On a drone's lift mast, this piece carries a wooden rotor. Heights start at the mast's 42 mm shoulder. Above it stands a hexagon, 31.9 mm across flats, up to 37 mm; a nut clamps down through a 44 mm washer. The rotor's flat underside lies at 24 mm, with a 50 mm bore chamfered 4 mm. Six M8 screws on a 72 mm circle, the first at 0°, each end below in a spring stack 18 mm across and 21.6 mm long. Four 10 mm pins drive the rotor: two on a 78 mm circle at ±90°, two on 70 mm at 30° and 210° for one hand of rotor, or at -30° and 150° for the other. At 2,020 rpm it passes 370 N m and 3.5 kN of lift; forward flight bends it with 550 N m, reversing every turn. We need 80 a year, for both hands.

The reversing 550 N m decides the shape. A wide flange, 140 mm across, supports the wood against it. The flange is 4 mm thick at the rim, 8 at 100 mm diameter and 24 inside 70 mm, so metal grows toward the mast as the moment does. A 4 mm fillet leads into the 49.8 mm pilot, and the rotor's chamfer clears it.

I turn it from 7075-T6 for its fatigue strength at low weight. The hexagon is broached to 32 mm, a slide fit, and the hub is 38 mm high, so that the washer bears on it and not on the mast's hexagon.

Six wells of 19 mm, milled 21 mm deep from below, take in the spring stacks and leave 3 mm under the wood.

There are six pin holes, of which each hand of rotor uses four, so one hub serves both. They are blind, 12 mm deep, and the pins can't drop through. Each pin carries 370 / 0.148 = 2.5 kN.

The part in CadQuery (millimetres):

```python
"""Rotor hub."""

import math
import cadquery as cq

HUB_D = 100
HUB_T = 24
HUB_BOSS_D = 50
HUB_H = 38
HUB_AF = 32
HUB_PCD = 72
DRIVE_PIN, DRIVE_PIN_L, DRIVE_PIN_OUT, DRIVE_PCDS = 10, 35, 24, (78, 70)  # four pins drive the rotor, in a pattern that only the right hand fits
HUB_FLANGE_D = 140
HUB_RIM_T = 4
HUB_WELL = (19, 21)
HUB_FOOT_D, HUB_KNEE_T, HUB_FILLET = 70, 8, 4  # the bending moment of forward flight bends the flange both ways at every turn, so it thickens toward the mast and runs into the pilot with a fillet
CLEAR = {3: 3.4, 4: 4.5, 5: 5.5, 6: 6.6, 8: 9, 10: 11, 12: 13.5}
SIDES = (-1, 1)


def sin(degrees):
    return math.sin(math.radians(degrees))


def cos(degrees):
    return math.cos(math.radians(degrees))


def ring_of(count, pcd, first=0):
    return [(pcd / 2 * cos(first + 360 * k / count), pcd / 2 * sin(first + 360 * k / count)) for k in range(count)]


HUB_PROFILE = [(HUB_AF - 0.2, 0), (HUB_FOOT_D, 0), (HUB_D, HUB_T - HUB_KNEE_T), (HUB_FLANGE_D, HUB_T - HUB_RIM_T), (HUB_FLANGE_D, HUB_T), (HUB_BOSS_D - 0.2, HUB_T), (HUB_BOSS_D - 0.2, HUB_H - 1), (HUB_BOSS_D - 2, HUB_H), (HUB_AF - 0.2, HUB_H)]
DRIVE_PINS = {hand: [*ring_of(2, DRIVE_PCDS[0], 90), *ring_of(2, DRIVE_PCDS[1], 30 * hand)] for hand in SIDES}
HUB_SCREWS, HUB_PINS = ring_of(6, HUB_PCD), DRIVE_PINS[-1] + DRIVE_PINS[1][2:]

# the turned piece, with the fillet at the foot of the pilot
hub = (
    cq.Workplane("XZ")
    .polyline([(d / 2, z) for d, z in HUB_PROFILE])
    .close()
    .revolve(360, (0, 0, 0), (0, 1, 0))
    .edges(
        cq.selectors.BoxSelector(
            (-HUB_BOSS_D / 2, -HUB_BOSS_D / 2, HUB_T - 1),
            (HUB_BOSS_D / 2, HUB_BOSS_D / 2, HUB_T + 1),
            boundingbox=True,
        )
    )
    .fillet(HUB_FILLET)
)

# screw holes and their wells, from below
for d, depth in ((CLEAR[8], HUB_T), HUB_WELL):
    hub = hub.cut(cq.Workplane("XY").pushPoints(HUB_SCREWS).circle(d / 2).extrude(depth))

# blind, so that the rotor shuts the pins in
pin_bores = (
    cq.Workplane("XY", origin=(0, 0, HUB_T))
    .pushPoints(HUB_PINS)
    .circle(DRIVE_PIN / 2)
    .extrude(-(DRIVE_PIN_L - DRIVE_PIN_OUT + 1))
)
drive = cq.Workplane("XY").polygon(6, HUB_AF / cos(30)).extrude(HUB_H)

result = hub.cut(pin_bores).cut(drive)
```
